- Lengthens the filling tube of a bottle-top burette, so that one burette empties bottles of different depth.
- Neighbour: the filling tube, 125 mm long, 6 mm outside and 5 mm bore, hanging straight down. A hose barb fills its top 8 mm.
- Datum: the filling tube's lower end. The suction end must be adjustable from 3 to 77 mm below it, by hand, and stay where it is set.
- The joint must not draw air when the liquid falls below it, at any setting.
- The suction end may touch the bottle's floor and must still draw. Flow is about 0.7 mL/s.
- It stands in water, ethanol, acids, dilute alkalis or solvents at 10 to 30 °C.
- Our shop can't form the ends of plastic tubes hot.
- Yearly need: 1,500.

A thinner tube sliding inside the filling tube gives the adjustment. It is FEP, which resists all the reagents.

Holding and sealing both fall to one bead at the top, 5.2 mm across in the 5 mm bore. It is the same 0.2 mm tight at every setting. The rest is 4.8 mm across and slides freely. The bead has a 2 mm land between two 1.5 mm ramps, so it moves both ways without digging in.

Since the bead can't be formed hot, I turn the tube down from thicker stock, with a pin in its 4 mm bore to back the thin wall. That leaves 0.4 mm along the shank and 0.6 mm under the bead.

The length is 120 mm along the axis. Pushed fully in, 117 mm fills the room below the barb and 3 mm stays out. At 77 mm out, 43 mm still overlaps and keeps it straight.

The lower end is cut at 30° to square, so a flat floor can't close it.

CAD program (build123d, mm):

```python
"""Tube extension. Cut on the slant, so that the bottle's floor can't shut it.

z points up from the suction end, with z = 0 where the slant crosses the axis; the filling tube's lower end lies at z = 3 to 77, as set.
"""

from build123d import *

EXTENSION_L = 120
EXTENSION_D, EXTENSION_BORE = 4.8, 4
EXTENSION_BEAD, BEAD_LAND, BEAD_LEAD = 5.2, 2, 1.5  # a bead at the extension's top holds and seals in the filling tube
EXTENSION_MITRE = 30


def spun(outline, bore=0.0):
    """An outline of (r, z) turned about z, round a plain bore."""
    with BuildPart() as body:
        with BuildSketch(Plane.XZ):
            Polygon((bore / 2, outline[0][1]), *outline, (bore / 2, outline[-1][1]), align=None)
        revolve(axis=Axis.Z)
    return body.part


EXTENSION = [(EXTENSION_D / 2, -EXTENSION_D / 2), (EXTENSION_D / 2, EXTENSION_L - BEAD_LAND - 2 * BEAD_LEAD), (EXTENSION_BEAD / 2, EXTENSION_L - BEAD_LAND - BEAD_LEAD),
             (EXTENSION_BEAD / 2, EXTENSION_L - BEAD_LEAD), (EXTENSION_D / 2, EXTENSION_L)]

with BuildPart() as tube:
    add(spun(EXTENSION, EXTENSION_BORE))
    split(bisect_by=Plane.XY.rotated((0, -EXTENSION_MITRE, 0)))

result = tube.part
```
